Design the bottom cover of a steering servo that sits flat in a model car, exposed to grit and spray. From the base upward, the body above starts at 4.2 mm, 40.5 x 21 mm with 1.5 mm corners, and drops a lip 0.8 mm further, 19.14 x 38.64 mm outside, corners cut by 5.4 mm. Measured from the middle of the outline, M2 screws enter from below at ±8.2 and ±17.95 mm, with heads 3.5 mm across and 1.3 mm high that may not stand proud. A circuit board, cut to suit this cover, has its underside at 1.8 mm, and a 10 mm motor boss reaches down to 1.0 mm. At one end a rubber lead sleeve sits with its centre at 3.0 mm: neck 5.8 x 3.0 mm for a 0.9 mm wall, then a flange 7.6 mm wide, 3.0 mm high and 1 mm thick. The lip has an 8 mm gap there. The only load is the screws' clamping. 4,000 are needed a year.

Only 1.0 mm lies between the base and the motor boss, so the floor is 0.8 mm, which leaves room for a thin insulating film. Aluminium 6061-T6 is stiff enough at that thickness. It is milled from two sides and anodised.

The screw heads sit in notches 1.4 mm high, open at the corners, so they stay 0.1 mm above the base. That leaves 2.8 mm of metal to clamp. The notches set the tray's shape. A corner cut of 5.4 mm, as the rebate for the lip has, would break into them, so the tray's corners are cut by 6.8 mm and 0.43 mm of wall remains at the closest point.

The rebate is 1.0 mm deep for the 0.8 mm lip, so the joint closes on its outer face. Bare metal faces don't keep spray out, so a thin bead of non-setting sealant goes on the joint face at assembly, inside the screws and up to the sleeve's neck on both sides. The rebate can't hold it: it has a ledge only across the corners, and along the sides the lip would wipe the sealant down toward the board. The sleeve's notch is open at the top and only 2.7 mm high, so the body above squeezes the 3.0 mm neck. A pocket behind gives the flange a flat wall to pull against.

The model, in build123d:

```python
"""Lower case. The origin lies on the base, midway across and 9.9 mm from the lead's end; the middle of the outline is at Y = 10.35."""

from math import radians, tan
from build123d import *

LENGTH = 40.5
WIDTH = 21.0
CORNER_R = 1.5
AXIS_FROM_END = 9.9
NEAR_Y = -AXIS_FROM_END
MID_Y = NEAR_Y + LENGTH / 2
LOWER_SEAM = 4.2
SEAM_BREAK = 0.15
SCREW_INSET, NOTCH_H, NOTCH_R = 2.3, 1.4, 2.4
CASE_SCREWS = [(i * (WIDTH / 2 - SCREW_INSET), MID_Y + j * (LENGTH / 2 - SCREW_INSET)) for j in (-1, 1) for i in (-1, 1)]
M2_CLEAR = 2.2
WALL, BAY_CUT, BAY_R = 0.9, 5.4, 3.1
FLOOR_T, REBATE_Z, TRAY_CUT = 0.8, 3.2, 6.8
LEAD_Z = 3.0
NECK_W, NECK_H = 5.8, 3.0  # the body above squeezes the neck by 0.3, and so it grips the lead
FLANGE_W, FLANGE_L, FLANGE_SEAT_L, FLANGE_SEAT_R = 7.6, 1.0, 3.0, 1.1


def level(z, sketch):
    return Plane.XY.offset(z) * sketch


def body_outline():
    with BuildSketch() as outline:
        with Locations((0, MID_Y)):
            RectangleRounded(WIDTH, LENGTH, CORNER_R)
    return outline.sketch


def bay_outline(inset=0.0, cut=BAY_CUT):
    """The room inside the walls, its corners cut off for the screws."""
    with BuildSketch() as outline:
        with Locations((0, MID_Y)):
            Rectangle(WIDTH - 2 * (WALL + inset), LENGTH - 2 * (WALL + inset))
        chamfer(outline.vertices(), cut - 2 * inset * tan(radians(22.5)))
        fillet(outline.vertices(), BAY_R - inset)
    return outline.sketch


def notch_outline():
    with BuildSketch() as outline:
        with Locations(*[(x + (1 if x > 0 else -1) * NOTCH_R, y + (1 if y > MID_Y else -1) * NOTCH_R) for x, y in CASE_SCREWS]):
            RectangleRounded(4 * NOTCH_R, 4 * NOTCH_R, NOTCH_R)
    return outline.sketch


def flange_seat():
    """It leaves a flat wall for the grommet's flange to pull against."""
    with BuildSketch() as outline:
        with Locations((0, NEAR_Y + WALL + FLANGE_SEAT_L / 2)):
            RectangleRounded(FLANGE_W + 2 * FLANGE_SEAT_R, FLANGE_SEAT_L, FLANGE_SEAT_R)
    return outline.sketch


with BuildPart() as case:
    extrude(body_outline(), amount=LOWER_SEAM)
    chamfer(case.edges().group_by(Axis.Z)[0] + case.edges().group_by(Axis.Z)[-1], SEAM_BREAK)
    extrude(notch_outline(), amount=NOTCH_H, mode=Mode.SUBTRACT)

    # Rebate for the lip, tray for the board, and the grommet's notch and seat
    extrude(level(REBATE_Z, bay_outline()), amount=LOWER_SEAM - REBATE_Z, mode=Mode.SUBTRACT)
    extrude(level(FLOOR_T, bay_outline(0, TRAY_CUT)), amount=REBATE_Z - FLOOR_T, mode=Mode.SUBTRACT)
    with Locations((0, NEAR_Y, LEAD_Z)):
        Box(NECK_W, 2 * (WALL + FLANGE_L), NECK_H, mode=Mode.SUBTRACT)
    extrude(level(LEAD_Z - NECK_H / 2, flange_seat()), amount=NECK_H, mode=Mode.SUBTRACT)
    with Locations(*[(x, y, LOWER_SEAM) for x, y in CASE_SCREWS]):
        Hole(M2_CLEAR / 2)

result = case.part
```
